- Job: the common bed of a welding robot and its fixture table. It stands on a bare workshop floor without anchors and is often moved by crane.
- Datum: the robot's vertical axis, with the table toward −y.
- Pedestal: a foot of 600 x 520 mm, centred on the datum, with six M16 screws from above, at (±260, ±225) and (0, ±225).
- Table: four 80 mm pads at x = −650 and 700, y = −695 and −1,545; 410 kg empty, 660 kg loaded. The table's outline is x −725 to 775, y −620 to −1,620.
- Controller: 500 x 580 mm, 40 kg, centred at (588, −140).
- Below: levelling feet with M20 studs. Above: lifting eyes M24, with thin nuts under the plate.
- Load: at its peak the robot tips the bed with 6.1 kN m about the floor, in any direction.
- Room: 1.9 x 2.4 m.
- 120 a year.

With no anchors, weight has to hold the robot down. I choose S235 plate, 1,680 x 2,000 x 20 mm, which weighs 527 kg. It reaches from y = 280 to −1,720. The outer feet stand 700 mm to each side, where plate and empty table hold 9.81 × (527 × 0.70 + 410 × 0.675) = 6.3 kN m against 6.1.

Nine feet stand in three rows. Four of them fall near the table's pads, the nearest 25 mm and the farthest of the four pairs 103 mm away, so the table's load hardly bends the plate. The stud at (0, 195) ends under the pedestal's foot and the one at (700, −720) under a table pad, so neither may stand above the plate when the bed is levelled. The four eyes sit near the corners, 50 mm past the table's far end and 80 mm behind the controller. Slings that lean in to the crane's hook would press on both, so the bed hangs from a lifting frame of 1,580 x 1,900 mm on four plumb slings, 2.5 m long to keep the frame above the robot. Eyes only 10 mm past the table would leave even a plumb sling rubbing on it. The table is emptied and stays on, held by two ratchet straps that go over it and under the plate, with guards at the plate's edges. The controller only rests on the plate and comes off before each lift; two people carry its 40 kg. Whenever the table is off, the robot stays switched off, for the plate alone holds 9.81 × 527 × 0.70 = 3.6 kN m against 6.1.

The outline is laser cut and its corners clipped by 25 mm. All holes are drilled and tapped in a jig; 20 mm gives the M20 studs a full diameter of thread and the M16 screws more. The M24 eyes fall 4 mm short of theirs, and get thin nuts below.

The part in CadQuery (millimetres):

```python
"""Base plate. The origin is the middle of its underside; the robot's axis stands at y = 720."""

import cadquery as cq


def corners(wide, high):
    """Centres of a rectangular pattern of four."""
    return [(i * wide / 2, j * high / 2) for i in (-1, 1) for j in (-1, 1)]


PLATE_W = 1680
PLATE_D = 2000
PLATE_T = 20
PLATE_CLIP = 25
PLATE_Y = -720
PLATE_FEET = [(x, y) for x in (-700, 0, 700) for y in (-915, 0, 915)]
PLATE_EYES = corners(1580, 1900)  # plumb slings pass the table's far end by 50
PEDESTAL_BOLTS = corners(520, 450) + [(0, -225), (0, 225)]


def shifted(spots, x, y):
    return [(a + x, b + y) for a, b in spots]


plate = (
    cq.Workplane("XY")
    .rect(PLATE_W, PLATE_D)
    .extrude(PLATE_T)
    .edges("|Z")
    .chamfer(PLATE_CLIP)
    .faces(">Z")
    .workplane(origin=(0, 0, 0))
    .pushPoints(PLATE_FEET)
    .hole(20)
    .pushPoints(PLATE_EYES)
    .hole(24)
    .pushPoints(shifted(PEDESTAL_BOLTS, 0, -PLATE_Y))
    .hole(16)
)

result = plate
```
